- The lower long member on one side of a frame that carries packaging film.
- It joins two upright legs of 90 mm square tube, whose facing sides are 3,950 mm apart. Its axis is 385 mm above the floor.
- Across the frame, measured from the legs' inner sides: a thin side sheet, which reaches from 375 to 890 mm above the floor, fills 0 to 2 mm and is fixed to the rail. The rail has from there to 90 mm, the legs' outer sides.
- Load: a 100 kg cleaner stands on it at mid-span. Don't count on the sheet for help.
- Hosed nightly, next to food. Water must run off, and none may get inside.
- 24 a year.

A long member that sheds water calls for square tube on edge, here in 304. That turns a 60 mm tube into one 79 mm wide, which fits the 88 mm available. A 70 mm tube would be 93 mm wide and stand out past the legs.

With a 3 mm wall, the cleaner makes 1,000 × 3,950 / 4 = 988 N m, or about 112 MPa at the top edge, and a sag of some 19 mm. The metal yields at about 205 MPa. A 40 mm tube of the same wall would see about 275 MPa and stay bent.

Both ends are sawn square to 3,950 mm and welded all round to the legs' flat sides, which also closes the tube. An inner edge that touched the sheet would fail to shed water: the sheet rises above it, so the tube's inner upper face would drain into a gutter up to 40 mm deep, shut at both ends by the legs. So the rail stands 6 mm clear of the sheet, from 8 to 87 mm, and water falls through between them.

Eight spacers of 8 mm round bar bridge that gap, 494 mm apart. Each is shaped to the tube's rounded edge and welded all round, first to the tube and then to the sheet. They lie evenly about the middle, so the same rail fits either side of the frame, turned end for end.

The part in build123d (millimetres):

```python
"""Former rail with its spacers. x runs along it from one leg's side, and z points up; y = z = 0 is the tube's axis, 385 mm above the floor
and 47.5 mm out from the legs' inner sides. The sheet lies toward -y."""

from build123d import *

TUBE_WALL = 3
TUBE_R = 7
LEG = 90
LEG_X = 2020
LOW_RAIL = (60, 385)
SHEET_GAP = 6   # lets water fall through between the tube and the sheet
SPACER_D, SPACERS = 8, 8   # round bars across that gap: diameter and count


def rounded(w, h, r, plane=Plane.XY, at=(0, 0), turn=0):
    with BuildSketch(plane) as sketch:
        with Locations(at):
            RectangleRounded(w, h, r, rotation=turn) if r else Rectangle(w, h, rotation=turn)
    return sketch.sketch


def square_tube(w, h, x0, x1, r=TUBE_R, turn=0, wall=TUBE_WALL):
    plane = Plane.YZ.offset(x0)
    extrude(rounded(w, h, r, plane, turn=turn), x1 - x0)
    extrude(rounded(w - 2 * wall, h - 2 * wall, r - wall, plane, turn=turn), x1 - x0, mode=Mode.SUBTRACT)


BED_L = 2 * LEG_X - LEG
size = LOW_RAIL[0]
w = size
h = size
length = BED_L
r = TUBE_R
turn = 45
edge = (size - 2 * r) / 2 ** 0.5 + r   # from the tube's axis to its rounded edge

with BuildPart() as tube:
    with BuildSketch(Plane.XZ.offset(edge + SHEET_GAP)):   # the sheet's face
        with Locations(*[((k + 0.5) * length / SPACERS, 0) for k in range(SPACERS)]):
            Circle(SPACER_D / 2)
    extrude(amount=-edge - SHEET_GAP)   # as far as the axis; the tube's bore then trims them
    square_tube(w, h, 0, length, r, turn)

result = tube.part
```
